- Leads 1.75 mm filament from a feed wheel down to a hot end, and lines up the three pieces that it crosses.
- Datum: height above the heat sink's underside, on the filament's axis.
- Heat sink: 6 mm bore up to 14.1, then 5.00 mm reamed up to 29.
- Head plate from 29 to 34 and feeder from 34 to 50, both reamed 5.00 mm. Both must lift off for service.
- The hot end's tube comes up from below to 12.6, adjustable by 0.5 each way.
- The nip is at 57, between an 11 mm wheel and a 10 mm roller. Their axes are 6.2 and 5.6 mm from the filament, on opposite sides.
- Push: 24 N working, 44 N at stall. Flexible filament must not escape sideways.
- The guide must stay in the sink.

Flexible filament buckles wherever it is unguided, so one tube covers the way from nip to hot end without a joint. A 5 mm tube would touch the wheel about 4 mm under the nip. From 5 mm under, at height 52, the outside is therefore coned, from 4.96 mm to 3.2 mm at the tip, which clears the wheel by 0.28 mm. The tube ends 3.5 mm under the nip, at height 53.5, and starts at 13.1, where the hot end can just rise to it: 40.4 mm in all.

It is turned from drawn brass tube, whose 2 mm bore is smooth already. A 60 degree funnel, 2.8 mm wide at the mouth, catches the filament's tip up to 0.5 mm off the axis, so a curled end must be straightened before loading.

A plain tube that ends at height 52, with a 4.4 mm mouth, doesn't keep flexible filament in. From the nip to its funnel's foot 7.1 mm is unguided, and open along the axes of wheel and roller. TPU with a modulus of 50 MPa buckles there at 4π² x 50 x 0.46 / 7.1² = 18 N at best, under the working push of 24 N. The coned tip and the narrower funnel leave 4.2 mm unguided. The same sum gives 52 N there, but it holds only for slender rods: 24 N already squeeze this filament by 24 / 2.4 / 50 = 20 %, and so short a piece gives way well before 52 N. A trial with TPU, at 24 N and at the stall's 44 N, must therefore show that the tube keeps it in.

The outside has two fits. In the sink it is 5.02 mm, and the press fit holds it against the downward drag of the filament. A 5.8 mm collar, 1 mm thick, sets its depth and keeps it from being pulled up. Above, it narrows to 4.96, so plate and feeder slide over it and are lined up by it. The coned tip finds their bores.

The model, in CadQuery:

```python
"""Filament guide, upright. z = 0 is its lower end, at height 13.1 over the heat sink's underside."""

import math
import cadquery as cq

PRESS = 0.02
PLATE = (54, 80, 5)
SINK_H = 29
THROAT_NECK = 3
THROAT_HIGH = 12
PATH_D = 2
HOT_GAP = 2.4
THROAT_SET = 0.5
FEED_AXIS = (6.2, 23)
SPIGOT_D, SPIGOT_PLAY, SPIGOT_COLLAR, SPIGOT_FUNNEL, FUNNEL_ANGLE, NIP_GAP = 5, 0.04, (5.8, 1), 2.8, 60, 3.5  # one tube from under the nip to the throat lines up feeder, plate and sink
SPIGOT_TIP = (3.2, 1.5)  # the cone's width at the tip and its length; it reaches up between wheel and roller


def turned(profile):
    """A body of revolution about z from (radius, z) corners."""
    return cq.Workplane("XZ").polyline(profile).close().revolve(360, (0, 0, 0), (0, 1, 0))


SINK_SEAT_DEPTH = THROAT_NECK - HOT_GAP + THROAT_HIGH + THROAT_SET + SPIGOT_COLLAR[1]
SPIGOT_SEAT = SINK_H - SINK_SEAT_DEPTH + SPIGOT_COLLAR[1]  # its length in the sink
SPIGOT_L, SPIGOT_TIGHT, SPIGOT_SLIP = SPIGOT_SEAT + PLATE[2] + FEED_AXIS[1] - NIP_GAP, (SPIGOT_D + PRESS) / 2, (SPIGOT_D - SPIGOT_PLAY) / 2
SPIGOT_OUTSIDE = [(SPIGOT_COLLAR[0] / 2, SPIGOT_COLLAR[1]), (SPIGOT_TIGHT, SPIGOT_COLLAR[1]), (SPIGOT_TIGHT, SPIGOT_SEAT - 1), (SPIGOT_SLIP, SPIGOT_SEAT), (SPIGOT_SLIP, SPIGOT_L - SPIGOT_TIP[1]), (SPIGOT_TIP[0] / 2, SPIGOT_L)]

funnel = (SPIGOT_FUNNEL - PATH_D) / 2 / math.tan(math.radians(FUNNEL_ANGLE / 2))

result = turned([(PATH_D / 2, 0), (SPIGOT_COLLAR[0] / 2, 0), *SPIGOT_OUTSIDE, (SPIGOT_FUNNEL / 2, SPIGOT_L), (PATH_D / 2, SPIGOT_L - funnel)])
```
